Each steered wheel of a robot truck hangs on a carrier that swings above a fixed plate. Two identical pins under the carrier reach into that plate: one is the lower pivot, the other runs in a curved slot and stops the swing.

Heights are down from the carrier's underside.
- Carrier: 1.6 mm thick, 3.2 mm holes for M3.
- Fixed plate, glass-fibre laminate: from 3.2 to 4.8 mm down, with a 4.8 mm pivot hole and a slot 5.5 mm wide.
- The carrier's weight is borne elsewhere; these pins must not rest on the plate.
- Side load: 16 N on the pivot, and up to about 123 N on each pin at the stop.
- A hand on the bonnet can lift the carrier by about 2 mm. The pins must stay engaged.
- The carrier is lowered in from above.
- Nothing may hang more than 12 mm down.
- Dry running; 12,000 a year.

Lowering the carrier from above rules out any head under the plate, so length alone keeps the pin engaged. The journal is 5 mm long and stands 2.9 mm out below the plate, more than the 2 mm lift. The pin ends 7.7 mm down, well inside the limit.

The journal is 4.7 mm in diameter: 0.1 mm of play in the pivot hole, 0.8 mm in the slot. Above it a hexagon 2.7 mm high spaces the pin from the carrier and ends 0.5 mm above the plate, so it bears no weight.

The pin is tapped M3 right through for a screw from above, and the hexagon takes a spanner. At the stop, 123 N acts 1.3 mm beyond the hexagon: 160 N mm, or 19 MPa in the tapped journal. Free-cutting brass, turned from 7 mm hexagon bar, runs dry against laminate. It is nickel plated.

CAD program (CadQuery, mm):

```python
"""Lower pin. Two hang under each carrier, into the fixed plate: the lower pivot, and the stop.
Drawn upside down: z = 0 is the carrier's underside, and z runs downward."""

import math

import cadquery as cq

PIVOT_HOLE = 4.8  # for the steering's journals
PIVOT_AF = 7  # the pins are turned from hexagon bar
JOURNAL_D = PIVOT_HOLE - 0.1
LOWER_PIN = (2.7, JOURNAL_D, 5)  # the hexagon's height, and the journal's diameter and length; the journal stays in the fixed plate when the carrier lifts
CORNER_D, CORNER_CHAMFER = 8.2, 0.7  # the hexagon's corners are chamfered from this circle
END_CHAMFER = 0.3


def pivot_pin(height, journal_d, journal_l):
    """A hexagon on z = 0 with a journal above it, tapped through for the screw that clamps it to the carrier."""
    hexagon = cq.Workplane("XY").polygon(6, PIVOT_AF / math.cos(math.pi / 6)).extrude(height)
    return (
        cq.Workplane("XY")
        .circle(CORNER_D / 2)
        .extrude(height)
        .edges("%CIRCLE")
        .chamfer(CORNER_CHAMFER)
        .intersect(hexagon)
        .faces(">Z")
        .workplane()
        .circle(journal_d / 2)
        .extrude(journal_l)
        .faces(">Z")
        .edges()
        .chamfer(END_CHAMFER)
        .faces(">Z")
        .workplane()
        .hole(3)
    )


result = pivot_pin(*LOWER_PIN)
```
